A drawer is pulled by a hanging handle, and this is the part the hand takes hold of. Two posts carry it, 56 mm apart between centres. Each is 10 mm thick and has a 7 mm eye; both eyes lie on one level axis, 6 mm in front of an iron plate. The posts can be slipped onto the handle one by one before they are fitted to the drawer.

The plate covers at least 45 mm to either side of the middle and 50 mm below the axis at the middle. When let go, the handle must fall by itself and rest within the plate, so that it never marks the lacquer around it. It must not come off its posts.

A stuck drawer gets a 200 N tug straight out. Three or four fingertips should find room. It is for a dry room, black, 360 a year.

Cast steel, because the bar thickens towards the middle, which bent rod can't do. The whole shape lies in one plane, so the wax die parts simply.

The ends are 6.5 mm thick and turn in the 7 mm eyes with enough play to drop freely. They point inwards from outside the posts, so neither can slip out once the posts are fixed. From there each side curls round and runs into a curved grip that hangs 32 mm below the axis and leaves about 28 mm for the fingers.

The grip swells to 8.5 mm at mid-length, where the tug bends it most: 100 N x 28 mm / 53 mm³ = 53 MPa. Hanging, it clears the plate by nearly 2 mm and stays inside it, 86 mm wide overall. A flat, 0.8 mm deep, under the middle is where the casting's gate is ground off.

The model, in CadQuery:

```python
"""Large bail. It turns about the x axis and hangs toward -y; the grip swells to its middle."""

from math import cos, pi, radians, sin
import cadquery as cq

POST_X, PIVOT, CURL, GRIP = 28, 6.5, 6.5, 8.5
CURL_ANGLE, GRIP_SPANS = 120, 8
GATE_FLAT = 0.8  # under the grip, where the casting's gate is ground off
POST_D = 10

shoulder = POST_X + POST_D / 2

# pivot and curl, on both sides
pivot = (
    cq.Workplane(cq.Plane((shoulder - POST_D, 0, 0), (0, 0, 1), (1, 0, 0)))
    .circle(PIVOT / 2)
    .extrude(POST_D)
)
curl = (
    cq.Workplane(cq.Plane((shoulder, 0, 0), (0, 0, 1), (1, 0, 0)))
    .circle(PIVOT / 2)
    .revolve(CURL_ANGLE, (0, CURL), (-1, CURL))
)
bail = pivot.union(curl).mirror("YZ", union=True)

# the grip follows an arc tangent to both curls, centred on the y axis
start = radians(90 - CURL_ANGLE)
end_x = shoulder + CURL * cos(start)
end_y = CURL * (sin(start) - 1)
grip_r = end_x / cos(start)
grip_y = end_y - grip_r * sin(start)

sections = []
for share in [k / GRIP_SPANS for k in range(GRIP_SPANS + 1)]:
    angle = start - (pi + 2 * start) * share
    plane = cq.Plane(
        (grip_r * cos(angle), grip_y + grip_r * sin(angle), 0),
        (0, 0, 1),
        (sin(angle), -cos(angle), 0),
    )
    radius = (PIVOT + (GRIP - PIVOT) * sin(pi * share)) / 2
    sections.append(cq.Workplane(plane).circle(radius).val())
grip = cq.Workplane(obj=cq.Solid.makeLoft(sections))
bail = bail.union(grip)

flat_y = grip_y - grip_r + GATE_FLAT - GRIP / 2
gate = (
    cq.Workplane("XZ", origin=(0, flat_y, 0))
    .rect(2 * shoulder, 2 * GRIP)
    .extrude(GRIP)
)
result = bail.cut(gate)
```
